All plugs of a wafer robot enter through one panel at the foot of its round column. Datum: column axis x = y = 0, front toward −y, z = 0 on the base's ledge.

- Ledge: 105 wide, from y = −79 out to radius 103.4. M4 screws come up through it at x = ±14, y = −85.
- Front cover: inner radius 103.5, lower edge at z = 63, M3 holes at z = 68, 25° either side of the front. No air may pass behind that edge.
- To carry: a round power socket (20.6 body, M3 on a 21.4 square, 28.6 flange); two 25-way D-subs (rear shell 41.3 x 10.7, within 0.25; M3 jack screws 47 apart; flange 53 x 12.5); two M8 x 1 tube unions.
- Free behind to y = −60.
- Plugs are pulled with up to 80 N.
- 200 a year, in clean-room air.

Sockets, threads and an air seal all meet here, so I mill one piece from 6061. Folded sheet would be too thin for the M8 x 1 threads and would need loose nuts behind.

The plate is 104 wide, 73 high and 8 thick. Every socket screws straight into it, and the M4 threads in its lower edge keep 2 mm of wall on each side. The power socket sits left, the D-subs one above the other in the middle, 20 apart, and the unions right. The upper D-sub's flange ends 9 mm below the cover.

Each D-sub cut-out is 42.4 x 12, which clears the largest rear shell by at least 0.4 mm on each side.

A lip 10 high runs out to radius 103.4 behind the cover's edge. It closes the gap and takes the cover's two lower screws, which steady the panel's top. Even without them, 80 N at z = 48 is 3.8 N m, or 480 N on each M4 across half the thickness.

The model, in build123d:

```python
"""Connector panel."""

import math
from typing import NamedTuple
from build123d import *

EDGE = 0.5
PITCH = {2.5: 0.45, 3: 0.5, 4: 0.7, 5: 0.8, 8: 1.25}
CLEARANCE = {2.5: 2.9, 3: 3.4, 4: 4.5, 5: 5.5}        # ISO 273 medium
COUNTERBORE = {3: 6, 4: 8, 5: 9.5}
SINK, POINT = 2.24, 140            # ISO 10642 head, in diameters; drill point
FLANGE = 220
RING_R = 103.4
LEDGE_TOP = 18
WINDOW_TOP = 81
EAR_SCREW_Z = 86
EAR_ANGLES = (-115, -65)
PANEL_W, PANEL_Y, PANEL_T, PANEL_TOP = 104, -89, 8, 91
POWER_AT, POWER_D, POWER_HOLES = (-37, 37), 21, 21.4           # circular plastic socket, shell size 11
DSUB_AT, DSUB_HOLES = ((9, 46), (9, 66)), 47                   # D-sub, 25 ways: the host's; the stop loops', under the cover's edge
DSUB_CUT = (42.4, 12, 2.2)
UNION_AT = ((43, 54), (43, 32))
UP = (0, 0, 1)
ORIGIN = [(0, 0)]


def polar(r, angle, centre=(0, 0)):
    return centre[0] + r * math.cos(math.radians(angle)), centre[1] + r * math.sin(math.radians(angle))


def grid(w, h, centre=(0, 0)):
    return [(centre[0] + i * w / 2, centre[1] + j * h / 2) for i in (1, -1) for j in (1, -1)]


def paired(*points):
    """Each point on the right, then each on the left."""
    return [(side * x, y) for side in (1, -1) for x, y in points]


class Bore(NamedTuple):
    kind: str
    d: float
    at: tuple
    way: tuple
    depth: float
    through: bool = True
    sink: float = 0
    pitch: float = 0

    @property
    def drill_d(self):
        if self.kind == "tapped":
            return round(self.d - self.pitch, 2 if self.d < 3 else 1)
        return CLEARANCE[self.d] if self.kind in ("clear", "counterbored", "countersunk") else self.d

    @property
    def drill_depth(self):
        return self.depth + (0 if self.through else {"tapped": 3 * self.pitch, "reamed": 1}.get(self.kind, 0))

    def section(self):
        """Radius and depth, from the mouth inward."""
        r, end = self.drill_d / 2, self.drill_depth + 0.5 * self.through
        mouth = {"tapped": [(self.d / 2, 0), (self.d / 2, end)] if self.through else [(self.d / 2, 0), (self.d / 2, self.depth), (r, self.depth), (r, end)],
                 "counterbored": [(COUNTERBORE.get(self.d, 0) / 2, 0), (COUNTERBORE.get(self.d, 0) / 2, self.sink), (r, self.sink), (r, end)],
                 "countersunk": [(SINK * self.d / 2, 0), (r, SINK * self.d / 2 - r), (r, end)],
                 **dict.fromkeys(("seat", "eased"), [(r + EDGE, 0), (r, EDGE), (r, end)])}.get(self.kind, [(r, 0), (r, end)])
        point = 0 if self.through or self.kind in ("seat", "flat") else r / math.tan(math.radians(POINT / 2))
        return [(0, 0), *mouth, (0, end + point)]


def up(z, points):
    return [((x, y, z), UP) for x, y in points]


def across(y, way, points):
    """Mouths in a face square to y, given as (x, z)."""
    return [((x, y, z), (0, way, 0)) for x, z in points]


def inward(r, z, angles):
    return [((*polar(r, a), z), (*polar(-1, a), 0)) for a in angles]


def bores(kind, d, mouths, depth, through=True, sink=0, pitch=None):
    return [Bore(kind, d, at, way, depth, through, sink, (pitch or PITCH[d]) if kind == "tapped" else 0) for at, way in mouths]


def blind(kind, d, mouths, depth):
    return bores(kind, d, mouths, depth, through=False)


def drill(holes):
    cutters = [Plane(h.at, z_dir=h.way) * Solid.revolve(Face(Wire.make_polygon([(r, 0, t) for r, t in h.section()])), 360, Axis.Z) for h in holes]
    add(cutters, mode=Mode.SUBTRACT)


def layer(sketch, z0, z1, mode=Mode.ADD):
    extrude(Pos(0, 0, z0) * sketch, amount=z1 - z0, dir=UP, mode=mode)


def discs(d, points=ORIGIN):
    with BuildSketch(mode=Mode.PRIVATE) as sketch:
        with Locations(*points):
            Circle(d / 2)
    return sketch.sketch


def panel(x0, x1, y0, y1, r=0):
    with BuildSketch(mode=Mode.PRIVATE) as sketch:
        with Locations(((x0 + x1) / 2, (y0 + y1) / 2)):
            RectangleRounded(x1 - x0, y1 - y0, r) if r else Rectangle(x1 - x0, y1 - y0)
    return sketch.sketch


PANEL_FEET = paired((14, PANEL_Y + PANEL_T / 2))
on_panel = lambda points: across(PANEL_Y, 1, [(x, z - LEDGE_TOP) for x, z in points])
POWER_SCREWS, JACK_SCREWS = grid(POWER_HOLES, POWER_HOLES, POWER_AT), [(x + side * DSUB_HOLES / 2, z) for x, z in DSUB_AT for side in (1, -1)]
PANEL_HOLES = [*bores("tapped", 3, on_panel(POWER_SCREWS + JACK_SCREWS), PANEL_T), *bores("tapped", 8, on_panel(UNION_AT), PANEL_T, pitch=1),
               *blind("tapped", 4, up(0, PANEL_FEET), 10), *blind("tapped", 3, inward(RING_R, EAR_SCREW_Z - LEDGE_TOP, EAR_ANGLES), 7)]

with BuildPart() as part:
    layer(panel(-PANEL_W / 2, PANEL_W / 2, PANEL_Y, PANEL_Y + PANEL_T), 0, PANEL_TOP - LEDGE_TOP)
    layer(discs(2 * RING_R) & panel(-PANEL_W / 2, PANEL_W / 2, -FLANGE, PANEL_Y), WINDOW_TOP - LEDGE_TOP, PANEL_TOP - LEDGE_TOP)      # a lip shuts the gap behind the front cover
    with BuildSketch(Plane.XZ.offset(-PANEL_Y)):
        with Locations((POWER_AT[0], POWER_AT[1] - LEDGE_TOP)):
            Circle(POWER_D / 2)
        with Locations(*((x, z - LEDGE_TOP) for x, z in DSUB_AT)):
            RectangleRounded(*DSUB_CUT)
    extrude(amount=-PANEL_T, mode=Mode.SUBTRACT)
    drill(PANEL_HOLES)

result = part.part
```
